First gear of a small reduction drive, carried by the motor's shaft. Heights are from the motor's mounting face.

- Shaft: steel, 2 mm across, ending at 7 mm. From 2.5 mm up a light knurl brings it to 2.03 mm.
- Motor nose: 6.4 mm across, up to 1.8 mm.
- Mating gear: acetal, 38 teeth, module 0.5, 20 degrees, profile shift -0.3. Centre distance 12 mm; its teeth lie between 2.6 and 5.1 mm.
- The motor goes in with this gear already on it, through a hole 6.5 mm across.
- 6,500 rpm, both ways; 21 mN m in a stall. Greased.
- 600,000 a year.

The centre distance fixes the teeth: 2 × 12 / 0.5 − 38 = 10. Ten teeth at 20 degrees would be badly undercut, so I shift the profile by +0.3, the counterpart of the wheel's shift. The tip circle is then 6.3 mm and still passes the 6.5 mm hole.

The root circle is 4.05 mm, which leaves 1 mm of wall round a 2 mm bore. That wall must hold a press fit for good at motor temperature. Plastic would creep and slip; free-cutting brass holds, and runs well on acetal. The blank is turned and reamed in one chucking, then hobbed on its bore, so teeth and bore are concentric.

It is 4.5 mm long though the mating teeth are only 2.5 mm wide. The extra length grips the shaft and allows for error in pressing depth. In a stall the teeth carry 21 / 2.5 = 8.4 N. The bore has a 0.3 mm lead-in at the motor's end, where the shaft enters.

The model, in CadQuery:

```python
"""Motor pinion. z = 0 is its end toward the motor, which sits 2.2 mm above the motor's mounting face; Z points away from the motor."""

import math
import cadquery as cq


def polar(radius, angle, start=(0, 0)):
    return (start[0] + radius * math.cos(math.radians(angle)), start[1] + radius * math.sin(math.radians(angle)))


LEAD_IN = 0.3
MESH_A = (0.5, 10, 38, -20)
PRESSURE_ANGLE = 20
SHIFT = 0.3  # added on each pinion, taken off each wheel
ROOT_ROUND = 0.25  # of the module
BACKLASH = 0.06  # off each tooth
PINION_WIDTH = 4.5
MOTOR_SHAFT_D = 2


def turned(profile):
    """A body of revolution about an upright axis, from (radius, z) points."""
    return cq.Workplane("XZ").polyline(profile).close().revolve(360, (0, 0, 0), (0, 1, 0))


def seat(diameter, mouth, foot):
    """A bore with a lead-in at its mouth."""
    r, inward = diameter / 2, math.copysign(LEAD_IN, foot - mouth)
    return turned([(0, mouth), (r + LEAD_IN, mouth), (r, mouth + inward), (r, foot), (0, foot)])


def root_radius(module, teeth, shift):
    return module * (teeth / 2 - 1.25 + shift)


def tip_radius(module, teeth, shift):
    return module * (teeth / 2 + 1 + shift)


def gear_outline(module, teeth, shift):
    """Involute teeth, the first on +X."""
    alpha = math.radians(PRESSURE_ANGLE)
    pitch, root, tip = module * teeth / 2, root_radius(module, teeth, shift), tip_radius(module, teeth, shift)
    base = pitch * math.cos(alpha)
    thickness = module * (math.pi / 2 + 2 * shift * math.tan(alpha)) - BACKLASH

    def half(radius):
        roll = math.acos(min(base / radius, 1))
        return math.degrees(thickness / 2 / pitch + math.tan(alpha) - alpha - math.tan(roll) + roll)

    low, step = max(base, root + ROOT_ROUND * module), 360 / teeth
    flank = [low + (tip - low) * part for part in (0, 0.15, 0.4, 0.7, 1)]

    shape = cq.Workplane("XY").moveTo(*polar(low, -half(low)))
    for k in range(teeth):
        middle = k * step
        shape = (
            shape.spline([polar(r, middle - half(r)) for r in flank[1:]], includeCurrent=True)
            .threePointArc(polar(tip, middle), polar(tip, middle + half(tip)))
            .spline([polar(r, middle + half(r)) for r in flank[-2::-1]], includeCurrent=True)
            .threePointArc(polar(root, middle + step / 2), polar(low, middle + step - half(low)))
        )
    return shape.close()


tip = tip_radius(*MESH_A[:2], SHIFT)
result = (
    gear_outline(*MESH_A[:2], SHIFT)
    .extrude(PINION_WIDTH)
    .cut(turned([(tip - LEAD_IN, 0), (tip + LEAD_IN, 0), (tip + LEAD_IN, 2 * LEAD_IN)]))
    .cut(seat(MOTOR_SHAFT_D, 0, PINION_WIDTH))
)
```
